A welding cart has an open bay whose bottom must be closed against spatter and dirt from the floor. Cables run just above this closure; the heavy welding units stand on a separate shelf higher up.

- Opening: 403.9 x 723.8 mm between four square steel tubes, 38.1 mm high, with outside corners of 4 mm radius.
- The upper face lies flush with the tops of the tubes.
- Nothing may hang below the tubes' undersides.
- Load: cables, and now and then a dropped hand tool.
- It stays in place for the cart's life, and its joint to the tubes must be sealable all round.
- Workshop air with grinding dust; the frame is painted with this closure in place.
- 60 a year.

The tubes' rounded corners decide the form. A flat sheet laid flush with their tops would end beside the 4 mm radius and touch nothing. So the floor is a shallow pan: its four edges fold down to a depth of 25 mm and lie against the flat sides of the tubes, where they can be stitch welded. That leaves 13 mm to the tubes' undersides.

The load is light, so 1.52 mm DC01 is enough; the folds stiffen the edges. The bend's inside radius equals the sheet's thickness. The flanges stop 3 mm short of each corner, so the folds don't collide, and sealant closes the small openings that remain. The pan is drawn to the full 403.9 x 723.8 mm; the weld bridges the fit-up gap.

Laser cutting and four bends need no dedicated tool. There are no holes, because nothing is fastened here.

The part in build123d (millimetres):

```python
"""Bay floor, drawn upside down: its upper face lies on z = 0, with the origin in the middle, and the flanges rise from it."""

from build123d import *

CART_W = 800
CABINET_X, WALL_X = 585, 1027  # where the cabinet and the dividing wall end
TUBE = 38.1
THIN = 1.52
CROSS_L = CART_W - 2 * TUBE
BAY_L = WALL_X - TUBE - CABINET_X
PAN_FLANGE = 25  # panels are folded pans, stitch welded flush between the tubes; drawn touching, without the fit-up gap that the weld bridges
CUT = Mode.SUBTRACT


def block(x, y, z, mode=Mode.ADD):
    with Locations((x[0], y[0], z[0])):
        Box(x[1] - x[0], y[1] - y[0], z[1] - z[0], align=Align.MIN, mode=mode)


BAY_PAN = (BAY_L, CROSS_L)
size = BAY_PAN
t = THIN
depth = PAN_FLANGE

w, h = size
with BuildPart() as part:
    block((2 * t - w / 2, w / 2 - 2 * t), (2 * t - h / 2, h / 2 - 2 * t), (0, t))
    for turn, across, along in ((0, w, h), (90, h, w), (180, w, h), (270, h, w)):
        with BuildSketch(Rot(0, 0, turn) * Plane.XZ.location):
            with Locations((across / 2 - 2 * t, 2 * t)):
                Circle(2 * t)
                Circle(t, mode=CUT)
                Rectangle(2 * t, 2 * t, align=(Align.MIN, Align.MAX), mode=Mode.INTERSECT)
            with Locations((across / 2, 2 * t)):
                Rectangle(t, depth - 2 * t, align=(Align.MAX, Align.MIN))
        extrude(amount=along / 2 - 2 * t, both=True)

result = part.part
```
